In an actuator's load brake, a pull of up to 18 kN must pass from the brake's front end into a steel adapter behind it. Design the part that closes the brake and carries this pull; 20,000 a year are needed.

The adapter ends in an M45 x 1.5 outside thread, and its end face is the datum. Just ahead of that face lies a washer, 1.5 mm thick and 26.8 mm across, with four 5.9 mm lobes centred 14.8 mm from the axis. It brings the pull and must not turn. A 12 mm screw passes through the middle. It carries a retaining ring, 18.5 mm across, that turns 6.2 mm ahead of the datum, and a 54 mm gear 7.3 mm ahead. Both can come 1.5 mm nearer as the brake wears. Nothing else limits the outside below 55 mm.

A shallow threaded cup carries the pull round the brake in little length. It is turned from 42CrMo4, since its floor works in bending; the lobed pocket is milled.

The outside is 50 mm across. The M45 x 1.5 thread is 6.7 mm long, with a 3 mm relief so that the adapter can seat on the step. The washer drops into a pocket 1.5 mm deep, whose four lobes stop it from turning.

Ahead of the datum the floor is 5.8 mm thick, 4.3 mm under the washer and 3.1 mm where the front recess thins it. The pull arrives at a radius of about 10 mm and leaves at 22.5 mm: this bends the floor with 18,000 x 12.5 / 2π = 35,800 Nmm, which a pull test must confirm.

The front face leaves the gear just its 1.5 mm of wear travel. A recess, 19.5 mm across and 1.2 mm deep, lets the retaining ring sink in. The screw's hole is 14 mm, and two 3 mm holes in the rim take a spanner.

The part in CadQuery (millimetres):

```python
"""Brake cup. Z points ahead from its open rear end, and the datum, the adapter's end face, is at Z = 9.7.

It takes a pull, whose brake torque tightens its thread; the retaining ring sinks into its front face as the brake wears.
"""

from math import cos, radians, sin
import cadquery as cq

CENTRE = (0, 0)


def polar(r, angle, start=CENTRE):
    return start[0] + r * cos(radians(angle)), start[1] + r * sin(radians(angle))


X_STACK = -40.5
WASHER = 1.5
DISC = 1.5
OUTER_HUB = 9
HUB_GAP = 0.2
CENTRE_HUB = 8
END_PLAY = 0.3
STACK_HALF = WASHER + DISC + OUTER_HUB + HUB_GAP + CENTRE_HUB / 2
X_FLOOR = X_STACK + 2 * STACK_HALF + END_PLAY
X_CUP = -19
CUP_D = 50
CUP_THREAD = 45
CUP_FLOOR = 4.3
CUP_HOLE = 14
RING_ROOM = (19.5, 1.2)
CUP_DEPTH, SPANNER_HOLE = X_FLOOR - X_CUP, 3
WASHER_SEAT, LOBE_D, LOBES = 27.2, 6, [polar(14.8, angle) for angle in range(45, 360, 90)]


def rod(d, z0, z1, places=(CENTRE,)):
    return cq.Workplane("XY", origin=(0, 0, z0)).pushPoints(places).circle(d / 2).extrude(z1 - z0)


def ring(bore, d, length):
    return cq.Workplane("XY").circle(d / 2).circle(bore / 2).extrude(length)


def washer_seat(z0, z1):
    return rod(WASHER_SEAT, z0, z1).union(rod(LOBE_D, z0, z1, LOBES))


CUP_LENGTH, CUP_STEP = CUP_DEPTH + CUP_FLOOR, CUP_DEPTH - WASHER
CUP_RELIEF = (CUP_THREAD + 0.3, CUP_STEP - 3)

spanner_hole = (
    cq.Workplane("YZ", origin=(CUP_D / 2 - SPANNER_HOLE, 0, (CUP_STEP + CUP_LENGTH) / 2))
    .circle(SPANNER_HOLE / 2)
    .extrude(SPANNER_HOLE)
)

result = (
    ring(CUP_HOLE, CUP_D, CUP_LENGTH)
    .cut(rod(CUP_THREAD, 0, CUP_STEP))
    .cut(rod(*CUP_RELIEF, CUP_STEP))
    .cut(washer_seat(CUP_STEP, CUP_DEPTH))
    .cut(rod(RING_ROOM[0], CUP_LENGTH - RING_ROOM[1], CUP_LENGTH))
    .cut(spanner_hole)
    .cut(spanner_hole.mirror("YZ"))
)
```
